This part lifts a slider by a roller and then lets it fall freely, twice a turn. Datum: shaft axis and hub face, seen from the front.
- Roller 13 mm across and 5 mm wide, 6.5 to 11.5 mm ahead of the hub face; behind it the head of its pin reaches back to 5 mm
- Its centre moves on a vertical line 20 mm right of the axis, from 38.6 mm above the axis to 11.4 mm below
- If the landing pad fails it sinks 7 mm further, and must still be lifted
- The roller's carrier passes 14.5 mm ahead of the hub face
- Anticlockwise, up to 19 rpm; the fall takes 0.1 s
- Upright 8 mm rods stand 42.5 mm to each side
- Hub: 28 mm face, pilot 5.95 mm across and 4 mm long, two M3 threads 14 mm apart
- Load 5 N plus guide friction; drive torque up to 2 N m
- Runs dry near an acid bath; 60 a year

The top of the stroke fixes the crest: √(38.6² + 20²) − 6.5 = 37 mm. That passes the rods with 1.5 mm to spare. For the fall, the waist is 11.5 mm in radius and each lobe has a straight back 11.5 mm from the axis. With the lobe upright, both stay 2 mm clear of the roller's path.

Each lobe leads with a flat wall only 5 mm off the axis, so nearly radial. It pushes the roller up instead of drawing it toward the waist, and it is long enough to catch a roller that has sunk too far. A 6 mm nose carries the roller over to the crest.

Acetal runs dry against the roller. Strong acid attacks it, so splashes must be wiped off. I mill outline, track and screw holes from 12 mm plate, faced to 11.5 mm, in one set-up, then turn the cam over to bore the pilot's seat. The track is 9 mm deep for a 5 mm roller and the 1.5 mm head of its pin; the rear 2.5 mm has a plain outline. The M3 heads are countersunk, clear of the carrier.

The model, in CadQuery:

```python
"""Cam. Origin on the front face. It turns anticlockwise about z."""

import math
import cadquery as cq

CLEAR = {3: 3.4, 4: 4.5, 5: 5.5}  # clearance holes
CSK_D = 6.72  # ISO 10642 M3 head
LEAD = 0.5  # lead-in of seats and spigots
CAM_T = 11.5
CAM_TRACK = 9
CAM_R, WAIST_R, CAM_LEAN = 37, 11.5, 14
FLANK_R, FLANK_AT = 27, (14, 13)
PICKUP_ANGLE, PICKUP_OFFSET, NOSE_R = 15, 5, 6
NOTCH_R = 6  # it runs out on the waist, 2 clear of the roller
CAM_BLEND, CAM_TIP_R = 4, 1.5
CAM_SCREWS = [(0, -7), (0, 7)]
PILOT_D, PILOT_L = 6, 4


def on_flank(r):
    """The point where the flank meets a circle of radius r about the axis."""
    d = math.hypot(*FLANK_AT)
    a = math.atan2(FLANK_AT[1], FLANK_AT[0]) + math.acos((r**2 + d**2 - FLANK_R**2) / (2 * r * d))
    return r * math.cos(a), r * math.sin(a)


def on_pickup(y):
    """The point at a distance y along the pickup line."""
    c, s = math.cos(math.radians(PICKUP_ANGLE)), math.sin(math.radians(PICKUP_ANGLE))
    return PICKUP_OFFSET * c - y * s, PICKUP_OFFSET * s + y * c


def arc_middle(centre, r, p, q):
    """The middle of the short arc from p to q."""
    x, y = (p[0] + q[0]) / 2 - centre[0], (p[1] + q[1]) / 2 - centre[1]
    k = r / math.hypot(x, y)
    return centre[0] + k * x, centre[1] + k * y


def cam_plate(track, top, thickness):
    """Two lobes: a rising flank, a crest and a straight back. The roller's track is also notched, so that it is picked up from below."""
    tip = (WAIST_R, math.sqrt(CAM_R**2 - WAIST_R**2))
    crest = on_flank(CAM_R)
    end = (-WAIST_R, 0)
    corners = [(tip, CAM_TIP_R), (crest, CAM_BLEND)]
    if track:
        a = math.radians(PICKUP_ANGLE)
        u = FLANK_AT[0] * math.cos(a) + FLANK_AT[1] * math.sin(a)
        v = FLANK_AT[1] * math.cos(a) - FLANK_AT[0] * math.sin(a)
        foot = on_pickup(v + math.sqrt(FLANK_R**2 - (u - PICKUP_OFFSET) ** 2))
        root = on_pickup(math.sqrt(WAIST_R**2 - PICKUP_OFFSET**2))
        corners += [(foot, NOSE_R), (root, NOTCH_R)]
    else:
        foot = root = on_flank(WAIST_R)
        corners += [(root, CAM_BLEND)]

    crest_mid = arc_middle((0, 0), CAM_R, tip, crest)
    flank_mid = arc_middle(FLANK_AT, FLANK_R, crest, foot)
    waist_mid = arc_middle((0, 0), WAIST_R, root, end)

    outline = cq.Workplane("XY", origin=(0, 0, top)).moveTo(WAIST_R, 0)
    for s in (1, -1):
        outline = (
            outline.lineTo(s * tip[0], s * tip[1])
            .threePointArc((s * crest_mid[0], s * crest_mid[1]), (s * crest[0], s * crest[1]))
            .threePointArc((s * flank_mid[0], s * flank_mid[1]), (s * foot[0], s * foot[1]))
        )
        if track:
            outline = outline.lineTo(s * root[0], s * root[1])
        outline = outline.threePointArc((s * waist_mid[0], s * waist_mid[1]), (s * end[0], s * end[1]))
    plate = outline.close().extrude(-thickness)

    for (x, y), r in corners:
        for s in (1, -1):
            middle = (s * x, s * y, top - thickness / 2)
            plate = plate.edges("|Z").edges(cq.selectors.NearestToPointSelector(middle)).fillet(r)
    return plate.rotate((0, 0, 0), (0, 0, 1), -CAM_LEAN)


cam = cam_plate(True, 0, CAM_TRACK).union(cam_plate(False, -CAM_TRACK, CAM_T - CAM_TRACK))
cam = (
    cam.faces(">Z")
    .workplane(origin=(0, 0, 0))
    .pushPoints(CAM_SCREWS)
    .cskHole(CLEAR[3], CSK_D, 90)
)
cam = (
    cam.faces("<Z")
    .workplane(origin=(0, 0, -CAM_T))
    .cskHole(PILOT_D, PILOT_D + 2 * LEAD, 90, depth=PILOT_L + 1)
)

result = cam
```
